This cover closes the underside of a robot's base, which is bolted flat on a plinth.

The base has a round recess, 201 mm across and 4.5 mm deep from the mounting face. In the recess's floor are eight M4 threads on a 190 mm circle, and an O-ring of 2.5 mm cord in a groove of 180.5 mm mean diameter, 1.9 mm deep. Nothing may stand out past the mounting face, or the base will rock.

Inside, a 164 mm film is bonded to the cover, in case the cables ever sag on to it.

Washing water stands on the plinth, and the base must be tight under 1 m of water. It comes off only for service.

Depth is what is scarce. M4 button heads are 2.2 mm high, so in a 4.5 mm recess a 2 mm plate leaves them 0.3 mm under the mounting face. A 2.5 mm plate would let them stand out.

Two millimetres is also stiff enough. One metre of water is 0.01 MPa; on a disc held at its 95 mm screw radius that gives about 28 MPa at the middle.

The plate is a plain disc of 200 mm, laser cut from stainless 304 and passivated, because it sits in standing water. The O-ring's groove is in the base, so the plate needs no machining. Its eight 4.5 mm holes lie outside the O-ring, and water that creeps along a screw stays outside too. The plate is drawn down metal to metal, so the groove sets the squeeze.

The model, in build123d:

```python
"""Floor plate. z = 0 is the face that lies on the recess's floor, 4.5 mm above the mounting face; z runs down toward the plinth."""

import math
from build123d import *

CLEARANCE = {3: 3.4, 4: 4.5, 5: 5.5, 6: 6.6, 8: 9, 12: 14}
COVER_SCREW = 4
FLOOR_D = 200
FLOOR_PCD = 190
PLATE = 2


def polar(radius, angle):
    return radius * math.cos(math.radians(angle)), radius * math.sin(math.radians(angle))


def circle_of(pcd, count, start=None):
    """A bolt circle; without a start, it straddles the x axis."""
    return [polar(pcd / 2, (180 / count if start is None else start) + 360 * k / count) for k in range(count)]


FLOOR_SPOTS = circle_of(FLOOR_PCD, 8)


def half_section(profile):
    """A closed (r, z) outline. A third number rounds that corner, or chamfers it if negative."""
    with BuildSketch() as sketch:
        with BuildLine():
            Polyline([corner[:2] for corner in profile], close=True)
        make_face()
        for r, z, size in (corner for corner in profile if len(corner) == 3):
            (fillet if size > 0 else chamfer)(sketch.vertices().sort_by_distance((r, z, 0))[0], abs(size))
    return sketch.face()


def turned(profile, at=Location()):
    with BuildPart() as part:
        revolve(Plane.XZ * half_section(profile), Axis.Z)
    return at * part.solid()


def ring(bore, outside, z0, z1, at=Location()):
    return turned([(bore / 2, z0), (outside / 2, z0), (outside / 2, z1), (bore / 2, z1)], at)


def down(z):
    """The frame of a face at z that looks toward -z."""
    return Pos(0, 0, z) * Rot(180, 0, 0)


def drill(at, spots, d, depth):
    with Locations([at * Pos(x, y) for x, y in spots]):
        Cylinder(d / 2, depth, align=(Align.CENTER, Align.CENTER, Align.MAX), mode=Mode.SUBTRACT)


with BuildPart() as plate:
    add(ring(0, FLOOR_D, 0, PLATE))
    drill(down(0), FLOOR_SPOTS, CLEARANCE[COVER_SCREW], PLATE)

result = plate.part
```
